- The head of a washfountain holds sprays and sensors and sits over a backsplash. This part closes it underneath and behind, and fastens it down.
- Datum: the backsplash's front face, y = 0, wall at y = 121 mm; heights from the head's lower edge.
- The backsplash top is 51 mm up, and its front edge is rounded to a 5 mm radius. Clip nuts and sealant on it are 0.7 mm thick.
- The shell is 1.5 mm steel, 110 mm high. Outside corners in plan: (0, -207), (±240.8, -173), (±286, 83), (±286, 121). The first three are rounded to a 52 mm outside radius, those at y = 83 to 5 mm.
- Four 1/4-20 clip nuts at x = ±245, y = 28 and 104.
- The backsplash's opening for the water tubes spans x = ±140, reaches back to y = 102, and at the front comes down to 11 mm height. A 54 mm wire grommet sits at (-195, 63).
- Load: 400 N down at the front of the head.
- Leaks must drip into the bowl, in front of y = 0. 600 a year.

The 400 N acts 207 mm in front of the backsplash, so the head wants to tip forward about that edge. With screws 28 and 104 mm behind it, each rear screw takes 400 × 207 × 104 / 23,200 = 371 N. The deck passes this on, so I use 2 mm 304, with 2.4 times the bending stiffness of 1.5 mm.

One laser blank with three bends makes the front floor, the riser, the deck and the back wall. Riser and deck stand 0.7 mm off the backsplash, the thickness of the clip nuts and the sealant. The outline is 0.2 mm inside the shell, ready to weld.

A 280 mm wide opening through riser and deck lets the tubes in. Its lower edge is 9 mm above the front floor's upper face, so a small leak collects there and leaves by two 6 mm weep holes at (±100, -30), over the bowl. The screw holes are 7.5 mm, and a 57 mm hole clears the grommet.

CAD program (OpenSCAD, mm):

```openscad
// Head floor. z = 0 lies 558 mm below the head's lower edge.

$fn = 96;

T = 1.5;  // the shell's thickness
SEAM = 0.2;  // gap of a welded seam
SOFT_R = 3.5;
WIDTH = 1067;
WALL_Y = 121;
SPLASH_TOP = 609;
PASS_X = 140;
PASS_BACK = 102;
PASS_DROP = 40;
GROMMET_X = -195;
GROMMET_Y = 63;
GROMMET_D = 54;
WEEP_D = 6;
HEAD_WEEPS = [[-100, -30], [100, -30]];
SCREW_HOLE = 7.5;
CLIP_T = 0.7;
HEAD_PLAN = [286, -207, 10, 8];
KINK_Y = 83;
HEAD_R = 52;
HEAD_Z = 558;
HEAD_TOP = 668;
DECK_Z = SPLASH_TOP + CLIP_T;  // the head's floor
DECK_T = 2;
HEAD_SCREW_X = 245;
HEAD_SCREW_Y = 66;
HEAD_SCREW_PITCH = 76;
EPS = 0.1;

// Corners of the head, from the wall on the left to the wall on the right.
function plan(half, nose, side, front) =
    let (
        x = (half - (KINK_Y - nose) * tan(side)) / (1 - tan(side) * tan(front)),
        right = [[x, nose + x * tan(front)], [half, KINK_Y], [half, WALL_Y]]
    )
    concat([for (i = [2:-1:0]) [-right[i][0], right[i][1]]], [[0, nose]], right);

HEAD_NUTS = [
    for (x = [-HEAD_SCREW_X, HEAD_SCREW_X], s = [-1, 1])
        [x, HEAD_SCREW_Y + s * HEAD_SCREW_PITCH / 2]
];

// Arc of radius r that rounds corner p between its neighbours a and b.
function arc(a, p, b, r) =
    r == 0 ? [p] :
    let (
        u = (a - p) / norm(a - p),
        v = (b - p) / norm(b - p),
        half = acos(u * v) / 2,
        centre = p + (u + v) / norm(u + v) * r / sin(half),
        start = p + u * r / tan(half) - centre,
        turn = sign(cross(v, u)) * (180 - 2 * half),
        n = ceil(abs(turn) * $fn / 360)
    )
    [
        for (i = [0:n])
            let (w = turn * i / n)
            centre + [
                start[0] * cos(w) - start[1] * sin(w),
                start[0] * sin(w) + start[1] * cos(w)
            ]
    ];

// Polygon with a radius for each corner; 0 leaves it sharp.
module rounded_polygon(points, radii) {
    n = len(points);
    polygon([
        for (i = [0:n - 1])
            each arc(points[(i + n - 1) % n], points[i], points[(i + 1) % n], radii[i])
    ]);
}

// Block with the head's outline, drawn in by the inset.
module faceted(corners, inset) {
    radii = [for (p = corners) p[1] < 0 ? HEAD_R : p[1] == KINK_Y ? SOFT_R + T : 0];
    linear_extrude(HEAD_TOP + EPS)
        offset(delta = -inset)
            rounded_polygon(corners, radii);
}

// lower face of the sheet, then its upper face
steps = [
    [HEAD_PLAN[1], HEAD_Z],
    [-CLIP_T, HEAD_Z],
    [-CLIP_T, DECK_Z],
    [WALL_Y, DECK_Z],
    [WALL_Y, HEAD_TOP]
];
upper = [
    [WALL_Y - DECK_T, HEAD_TOP],
    [WALL_Y - DECK_T, DECK_Z + DECK_T],
    [-CLIP_T - DECK_T, DECK_Z + DECK_T],
    [-CLIP_T - DECK_T, HEAD_Z + DECK_T],
    [HEAD_PLAN[1], HEAD_Z + DECK_T]
];
step_r = SOFT_R + T + CLIP_T;
bends = [  // radii in the order of the sheet's corners
    0, 2 * DECK_T, step_r, 2 * DECK_T, 0,
    0, DECK_T, step_r + DECK_T, DECK_T, 0
];

module sheet() {
    rotate([90, 0, 90])
        linear_extrude(WIDTH, center = true)
            rounded_polygon(concat(steps, upper), bends);
}

corners = [
    for (p = plan(HEAD_PLAN[0], HEAD_PLAN[1], HEAD_PLAN[2], HEAD_PLAN[3]))
        [p[0], p[1] + (p[1] == WALL_Y ? 2 * T : 0)]
];

module opening() {
    translate([-PASS_X, PASS_BACK - WALL_Y, SPLASH_TOP - PASS_DROP])
        cube([2 * PASS_X, WALL_Y, 2 * PASS_DROP]);
}

module holes(points, d) {
    for (p = points)
        translate([p[0], p[1], HEAD_Z - EPS])
            cylinder(h = HEAD_TOP - HEAD_Z + 2 * EPS, d = d);
}

module head_floor() {
    difference() {
        intersection() {
            sheet();
            faceted(corners, T + SEAM, $fn = 240);
        }
        opening();
        holes(HEAD_NUTS, SCREW_HOLE);
        holes([[GROMMET_X, GROMMET_Y]], GROMMET_D + 2 * T);
        holes(HEAD_WEEPS, WEEP_D);  // they drip into the bowl
    }
}

head_floor();
```
